- A thin mild-steel membrane, 2 mm thick, ties the standing output shaft of a robot's base gearbox to the base. This part presses it against the shaft's end.
- Datum: the shaft's axis and the membrane's underside.
- Shaft end: 100 mm across; eight M10 threads on a 64 mm circle, the first at 22.5°; four 8 mm dowels on an 82 mm circle, the first at 0°, standing 10 mm out below the membrane.
- Cable guide through the middle: under 46 mm across.
- The membrane is flat to a diameter of 170 mm.
- Torque across the joint: 1,700 N m at peak, in both directions.
- Dry room inside the base; screwed up from below.
- Quantity: 400 a year.

Without a ring, eight screw heads would press on 2 mm sheet. A stiff ring spreads their force over the whole end of the shaft. The dowels pass through the membrane into the ring, so friction on both faces of the sheet carries torque to the shaft.

If friction failed altogether, each dowel would see 1,700/0.041/4 = 10.4 kN. On the 2 mm sheet that is 10,400/(8 × 2) = 650 MPa, and its holes would yield. So friction must hold: eight screws of class 12.9, tightened to 45 kN each, give 2 × 8 × 45 × 0.12 × 0.032 = 2.8 kN m on clean faces. Half of the torque then passes through the ring and the dowels. The dowel holes must therefore fit all three pieces alike. They are reamed with ring, membrane and shaft screwed together, and the three stay a set. A plain ring would go on in eight ways, but the reamed holes match in only one. So before the three are screwed together for reaming, the set's number is etched on the underside of each, 3 mm high, beside the place of one dowel hole, and the three numbers are lined up. At assembly they are lined up again, with the ring's number facing down. The numbers on shaft and membrane are asked of the designers of those pieces; the membrane's stands just outside the ring, where it stays in sight.

The ring is turned from C45, 100 mm across like the shaft's end and 12 mm thick, which covers the 10 mm of dowel. Its bore is 46 mm with a 1 mm chamfer. The 16 mm screw heads reach in to a radius of 24 mm, just where the flat face begins. The ring is blackened against rust.

The model, in CadQuery:

```python
"""Clamp ring. z = 0 is its face on the membrane's underside, and z runs down from there."""

import cadquery as cq

CLEARANCE = {3: 3.4, 4: 4.5, 5: 5.5, 6: 6.6, 8: 9, 10: 11, 12: 13.5}
SHAFT_SCREWS = (64, 8)
SHAFT_DOWELS = (82, 4, 0)
CABLE_BORE = 46
DIAMETER, THICK, EDGE = 100, 12, 1

screw_circle, screws = SHAFT_SCREWS
dowel_circle, dowels, dowel_start = SHAFT_DOWELS

ring = (
    cq.Workplane("XY")
    .circle(DIAMETER / 2)
    .circle(CABLE_BORE / 2)
    .extrude(THICK)
    .faces("<Z or >Z")
    .edges()
    .chamfer(EDGE)
)
# The first screw is half a step from x
ring = (
    ring.faces(">Z")
    .workplane(origin=(0, 0, 0))
    .polarArray(screw_circle / 2, 180 / screws, 360, screws)
    .hole(CLEARANCE[10])
)
# Reamed with membrane and shaft; the set's number is etched on the underside, z = 12, beside the dowel hole on x
ring = (
    ring.faces(">Z")
    .workplane(origin=(0, 0, 0))
    .polarArray(dowel_circle / 2, dowel_start, 360, dowels)
    .hole(8)
)

result = ring
```
